Joins a hydraulic motor to the bearing housing of a submerged pump and keeps the coupling between them dry. Heights are from the housing's top face.

- Housing: 180 mm outside, with an O-ring round it 10 mm below the face; six M10 threads on a 140 mm circle.
- Inside the housing, a thrust bearing's outer ring, 120 mm across, ends 0.2 mm below the face. This part must stop it rising further.
- Shaft nut and coupling, 75 mm across, turn inside up to 167 mm.
- Motor: face at 176.8 mm, 240 mm flange, 160 mm pilot, four M16 screws on a 200 mm circle. It weighs 52 kg.
- Torque: 270 N m, 310 at peak.
- 15 m of water outside.
- Six a year.

The motor's shaft must line up with the pump's, so the seats at both ends are turned on one axis, in S355.

At the bottom a skirt, 180 mm inside and 200 outside, reaches 22 mm down over the housing and its O-ring. The six M10 screws stand inside that seal, so their holes need none. A 2 mm chamfer leads the skirt over the ring.

The floor is 55 mm thick with a 104 mm hole. It overlaps the bearing's ring by 8 mm all round and still clears the 75 mm coupling. Peak torque puts only 310 / 0.07 / 6 = 740 N on each screw.

Above the floor the bore is 160 mm, for the motor's pilot and the M10 heads. The outside widens to 240 mm and stays so for the top 45 mm, which gives the blind M16 threads 12 mm of wall on both sides. A 3.4 mm chamfer at the mouth seats the motor's O-ring.

The model, in FreeCAD:

```python
"""Motor bell. Its skirt passes over the housing's O-ring, outside the screws.

Heights here are from the pump's inlet: the housing's top face lies at z = 678.2."""

import FreeCAD as App
import Part
from FreeCAD import Vector
from math import cos, radians, sin, tan

PITCH = {3: 0.5, 5: 0.8, 6: 1.0, 8: 1.25, 10: 1.5, 12: 1.75, 16: 2.0, 20: 2.5}
CLEAR = {3: 3.4, 5: 5.5, 6: 6.6, 8: 9.0, 10: 11.0, 12: 13.5, 16: 17.5, 20: 22.0}
CORNER_SEAT = 3.4
HOUSING_D = 180
THRUST_BEARING, THRUST_Z = (55, 120, 29), 620  # 7311 BECB, a pair; the pump's bearings are packed with grease
THRUST_TOP, END_FLOAT = THRUST_Z + 2 * THRUST_BEARING[2], 0.2
HOUSING_TOP = THRUST_TOP + END_FLOAT
SHAFT_TOP = 760
ISO_PILOT = 160
ISO_PCD = 200
ISO_SHAFT = 82
ISO_COLLAR = 10
SHAFT_GAP = 3
BELL_TOP = SHAFT_TOP + SHAFT_GAP + ISO_SHAFT + ISO_COLLAR
BELL_D, BELL_FLOOR, BELL_PCD, BELL_SKIRT = 240, HOUSING_TOP + 55, 140, (200, 22)


def polar(r, angle, centre=(0, 0)):
    return centre[0] + r * cos(radians(angle)), centre[1] + r * sin(radians(angle))


def circle_of(pcd, count, start=0, centre=(0, 0)):
    return [polar(pcd / 2, start + 360 * k / count, centre) for k in range(count)]


def section(*points):
    """The half section of a round piece, from (diameter, z) points."""
    corners = [Vector(d / 2, 0, z) for d, z in points]
    return Part.Face(Part.makePolygon(corners + corners[:1]))


def tap_drill(d):
    return round(d - PITCH[d] - 0.04, 1) if d != 8 else 6.8


def drill_depth(d, depth):
    return depth + 3 * PITCH[d]


def tapped(d, depth):
    """A blind tapped hole, from z = 0 downward."""
    core, deep = tap_drill(d), drill_depth(d, depth)
    profile = section((0, 0), (d, 0), (d, -depth), (core, -depth), (core, -deep), (0, -deep - core / 2 / tan(radians(59))))
    return profile.revolve(Vector(0, 0, 0), Vector(0, 0, 1), 360)


PIN_TAP = 26
BELL_SCREWS = circle_of(BELL_PCD, 6)
ISO_SCREWS = circle_of(ISO_PCD, 4, 45)

bore, skirt, hem = THRUST_BEARING[1] - 16, BELL_SKIRT[0], HOUSING_TOP - BELL_SKIRT[1]
# the chamfers at the hem and at the pilot's mouth are drawn into the section
profile = section((bore, HOUSING_TOP), (HOUSING_D, HOUSING_TOP), (HOUSING_D, hem + 2), (HOUSING_D + 2 * 2, hem), (skirt, hem),
                  (skirt, BELL_FLOOR), (BELL_D, BELL_TOP - 45), (BELL_D, BELL_TOP),
                  (ISO_PILOT + 2 * CORNER_SEAT, BELL_TOP), (ISO_PILOT, BELL_TOP - CORNER_SEAT),
                  (ISO_PILOT, BELL_FLOOR), (bore, BELL_FLOOR))
bell = profile.revolve(Vector(0, 0, 0), Vector(0, 0, 1), 360)

holes = [Part.makeCylinder(CLEAR[10] / 2, BELL_FLOOR - HOUSING_TOP + 2, Vector(x, y, HOUSING_TOP - 1)) for x, y in BELL_SCREWS]
pin_hole = tapped(16, PIN_TAP)
holes += [pin_hole.translated(Vector(x, y, BELL_TOP)) for x, y in ISO_SCREWS]

result = bell.cut(holes)
Part.show(result)
```
